- Carries two side-guide rollers under a trolley's side tube, one each side of the runway beam.
- Datum: the beam's centreline. The roller posts are 50 mm round and hang down 111 mm to either side of it.
- The side tube above is 100 mm wide; its centre is 10 mm from the datum, toward the machine's middle. Its underside is flat but for the bead of a butt weld across it, 20 mm from the line through the two rollers' axes, on the side away from the wheel opening.
- The rollers' mid-plane is 105 mm below that underside.
- A wheel opening in the tube begins 32 mm from the line through the two rollers' axes; the posts stand 2 mm off that line.
- The rail's top is 53 mm below the tube.
- Side load on one roller: 1.5 kN, either way.
- Two per trolley, 24 a year.

A plain flat across the underside of the tube is enough here: 60 x 12 mm S235, sawn to 280 mm and welded on. The posts are welded beneath it. The tube's butt weld lies under the flat, 10 mm in from its edge, so its bead is ground flush there before the flat goes on.

- Length: the posts' outer edges are 136 mm from the beam's centreline, so 140 mm each way leaves 4 mm for the weld.
- Width: 30 mm to each side of the rollers' line covers the posts and stops 2 mm short of the wheel opening.
- Thickness: the roller force acts 99 mm below the flat's middle. 1.5 kN x 99 mm gives 149 N m, and a 60 x 12 section then sees about 103 MPa, under half of yield.

The flat's underside stays 41 mm above the rail. There are no holes, since the rollers have their own adjustment.

The part in build123d (millimetres):

```python
"""Guide arm, drawn standing on one sawn end: z runs along its length, the beam's centreline is at z = 140, and +y is up, toward the tube."""

from collections import namedtuple
from math import radians, tan
from build123d import *

UP = (0, 0, 1)
ON_BASE = (Align.CENTER, Align.CENTER, Align.MIN)
Section = namedtuple("Section", "w h wall", defaults=(0, 0))  # round (d), flat (w, h) or box (w, h, wall)
GUIDE_ARM = Section(60, 12)
GUIDE_ARM_LENGTH = 280


def rod(d, length, at=(0, 0, 0), along=UP, mode=Mode.ADD):
    with Locations(Plane(origin=at, z_dir=along).location):
        Cylinder(d / 2, length, align=ON_BASE, mode=mode)


def drill(holes):
    for hole in holes:
        rod(hole.d, hole.depth, hole.at, hole.along, Mode.SUBTRACT)
        if hole.kind == "sink":
            with Locations(Plane(origin=hole.at, z_dir=hole.along).location):
                Cone(hole.size / 2, 1, hole.size / 2 - 1, align=ON_BASE, mode=Mode.SUBTRACT)


def section_of(section):
    w, h, wall = section
    with BuildSketch(mode=Mode.PRIVATE) as cut:
        if wall:
            RectangleRounded(w, h, 2 * wall)
            RectangleRounded(w - 2 * wall, h - 2 * wall, wall, mode=Mode.SUBTRACT)
        elif h:
            Rectangle(w, h)
        else:
            Circle(w / 2)
    return cut.sketch


section = GUIDE_ARM
length = GUIDE_ARM_LENGTH
holes = ()
mitres = (0, 0)

with BuildPart() as piece:
    spare = section.h if any(mitres) else 0
    extrude(Pos(0, 0, -spare) * section_of(section), length + 2 * spare)
    if spare:
        split(bisect_by=Plane((0, 0, 0), z_dir=(0, -tan(radians(mitres[0])), 1)), keep=Keep.TOP)
        split(bisect_by=Plane((0, 0, length), z_dir=(0, -tan(radians(mitres[1])), 1)), keep=Keep.BOTTOM)
    drill(holes)

result = piece.part
```
